We need the ring that holds the camera window in the nose of an underwater vehicle. Measure from midships, forward positive; the nose's flat front face is at 201.5 mm. The glass is 42 mm across and stands 1.5 mm proud of that face. Behind it is a 35 mm opening for the camera. A 2 mm O-ring round the glass lies in a groove that is open to the front, and your ring must close it. A 1 mm cord goes between ring and glass as a cushion.

The nose has four M2.5 threads, 5.5 deep, at 26.5 mm radius on the diagonals. A plastic shell surrounds the nose with a 66.6 mm hole. Sea pressure pushes the glass inward, so the ring only meets knocks and slight pressure from inside. Salt water, 3,000 a year.

Pressure seats the glass by itself, so this ring can be thin: 66 mm across and 5 thick, turned from 6061-T6 and hard anodised against salt water.

A 42.2 mm recess takes the proud edge of the glass. Its floor lies 0.8 mm from the glass, which squeezes the 1 mm cushion by a fifth, so the ring's metal stays off the glass's face. The flat back closes the O-ring's groove.

The lip's bore is 37 mm, wider than the 35 mm opening behind, and flares to 41 at the front to keep out of the picture. It still overlaps the glass by 2.5 mm all round.

Four counterbores, 6 mm across, sink the 2.5 mm screw heads about 0.7 mm below the sloping face, where they are safe from knocks. That leaves 1.5 mm of metal under each head.

The part in CadQuery (millimetres):

```python
"""Bezel. z points forward; the nose's flat front face, on which the ring's back lies, is at z = 201.5 (NOSE_END)."""

import math
import cadquery as cq

QUARTERS = {(1, 1): 45, (-1, 1): 135, (1, -1): 315, (-1, -1): 225}
NOSE_END = 201.5
BEZEL_D = 66
BEZEL_T = 5
GLASS_D = 42
GLASS_T = 5
GLASS_AT = 198
BEZEL_SCREW_R = 26.5
CUSHION_T = 0.8


def polar(r, degrees):
    return r * math.cos(math.radians(degrees)), r * math.sin(math.radians(degrees))


def corners(r):
    return [polar(r, a) for a in QUARTERS.values()]


BOW, BEZEL_SCREW_AT = NOSE_END + BEZEL_T, NOSE_END + 1.5
BEZEL_OUT = [(22, BOW), (BEZEL_D / 2 - 0.4, BOW - 0.8), (BEZEL_D / 2, BOW - 1.2), (BEZEL_D / 2, NOSE_END)]
BEZEL_IN = [(GLASS_D / 2 + 0.1, NOSE_END), (GLASS_D / 2 + 0.1, GLASS_AT + GLASS_T + CUSHION_T), (18.5, GLASS_AT + GLASS_T + CUSHION_T), (18.5, BOW - 1.7), (20.5, BOW)]

bezel = (
    cq.Workplane("XZ")
    .polyline(BEZEL_OUT + BEZEL_IN)
    .close()
    .revolve(360, (0, 0, 0), (0, 1, 0))
    .copyWorkplane(cq.Workplane("XY", origin=(0, 0, BOW)))
    .pushPoints(corners(BEZEL_SCREW_R))
    .cboreHole(2 * 1.45, 2 * 3, BOW - BEZEL_SCREW_AT)
)

result = bezel
```
